A foam-tyred robot wheel has a hub in two halves, and this is the half away from the drive. It traps the tyre and takes the head of the screw that holds the wheel on. We need two.

From the wheel's middle plane, outwards positive:

- The inner half meets it at 0. It offers a ring-shaped socket round a central post of 2.8 mm radius. The socket's mouth has a radius of 4.9 mm to −2, then opens to 5.7 mm, with its floor at −4.1. The two halves must hold each other by this socket while the tyre's glue sets.
- The drive shaft ends at −10.2 and is tapped M3, 5.5 mm deep. The screw is M3 × 22 with a pan head, 5.6 mm across and 2.4 mm high.
- The tyre's bore is 17.8 mm across to 3.5, then opens at 45° to 26 mm across at 7.6. Squeeze it by about 0.6 mm.

Nothing, screw head included, may stand out past the tyre's face at 9.5.

Sprung fingers suit the socket, and PA12 sintered from powder is tough enough to flex and needs no mould for two pieces.

Four fingers, 0.8 mm thick, carry barbs out to a radius of 5.3 mm, so each bends in 0.4 mm to pass the 4.9 mm mouth. Short fingers would strain too much, so their roots are sunk 4.1 mm into the hub in a ring-shaped groove. That makes 6.4 mm from root to barb. Counting the finger's curve as 1.1 mm of depth, the strain is 1.5 × 1.1 × 0.4 / 6.4² = 1.6 %. The barbs catch with 0.3 mm of play.

The screw seat is at 7.1, so the 2.4 mm head ends flush with the tyre's face. From there to the shaft is 17.3 mm, which leaves 4.7 mm of thread in the 5.5 mm tapping. A 10 mm boss surrounds the head.

The 19 mm barrel and 45° flank to a 26 mm rim give the tyre its squeeze.

The model, in CadQuery:

```python
"""Outer hub."""

import cadquery as cq

PLAY = 0.3
RIM_D, RIM_W, RIM_Z, RIM_T = 26, 1.5, 8.3, 1.3
DISH_D, DISH_Z = 19.4, 5.3
BARREL_D, BARREL_Z = 19, 3.5
BOSS_D, BOSS_Z, BOSS_SEAT_D, BOSS_SEAT_Z, HUB_BORE = 10, 9.5, 6.2, 7.1, 3.4
SNAP_R, SNAP_T, SNAP_BARB, SNAP_Z, SNAP_ROOM_Z, SNAP_SLIT, POST_R = 4.6, 0.8, 0.7, -2, 4.1, 3, 2.8


def hub_half():
    """A dished flange on half the barrel, from the wheel's middle plane out."""
    return (
        cq.Workplane("XZ")
        .polyline([
            (0, 0),
            (BARREL_D / 2, 0),
            (BARREL_D / 2, BARREL_Z),
            (RIM_D / 2, RIM_Z - RIM_T),
            (RIM_D / 2, RIM_Z),
            (RIM_D / 2 - RIM_W, RIM_Z),
            (DISH_D / 2, DISH_Z),
            (0, DISH_Z),
        ])
        .close()
        .revolve(360, (0, 0, 0), (0, 1, 0))
        .faces(">Z").edges().fillet(0.6)
        .faces("<Z").edges().chamfer(0.5)
    )


boss = cq.Workplane("XY", origin=(0, 0, DISH_Z)).circle(BOSS_D / 2).extrude(BOSS_Z - DISH_Z)
snap_room = cq.Workplane("XY").circle(SNAP_R + 0.9).circle(POST_R).extrude(SNAP_ROOM_Z)
hub = hub_half().union(boss).faces(">Z").edges().fillet(0.8).cut(snap_room)

tip, catch = PLAY - SNAP_ROOM_Z, SNAP_Z - PLAY
# four barbed fingers
fingers = (
    cq.Workplane("XZ")
    .polyline([
        (SNAP_R - SNAP_T, SNAP_ROOM_Z),
        (SNAP_R - SNAP_T, tip),
        (SNAP_R - 0.1, tip),
        (SNAP_R + SNAP_BARB, catch - 0.3),
        (SNAP_R + SNAP_BARB, catch),
        (SNAP_R, catch),
        (SNAP_R, SNAP_ROOM_Z),
    ])
    .close()
    .revolve(360, (0, 0, 0), (0, 1, 0))
    .cut(cq.Workplane("XY").box(RIM_D, SNAP_SLIT, RIM_D))
    .cut(cq.Workplane("XY").box(SNAP_SLIT, RIM_D, RIM_D))
)

result = (
    hub.union(fingers)
    .faces(">Z").workplane(origin=(0, 0, BOSS_Z))
    .cboreHole(HUB_BORE, BOSS_SEAT_D, BOSS_Z - BOSS_SEAT_Z)
)
```
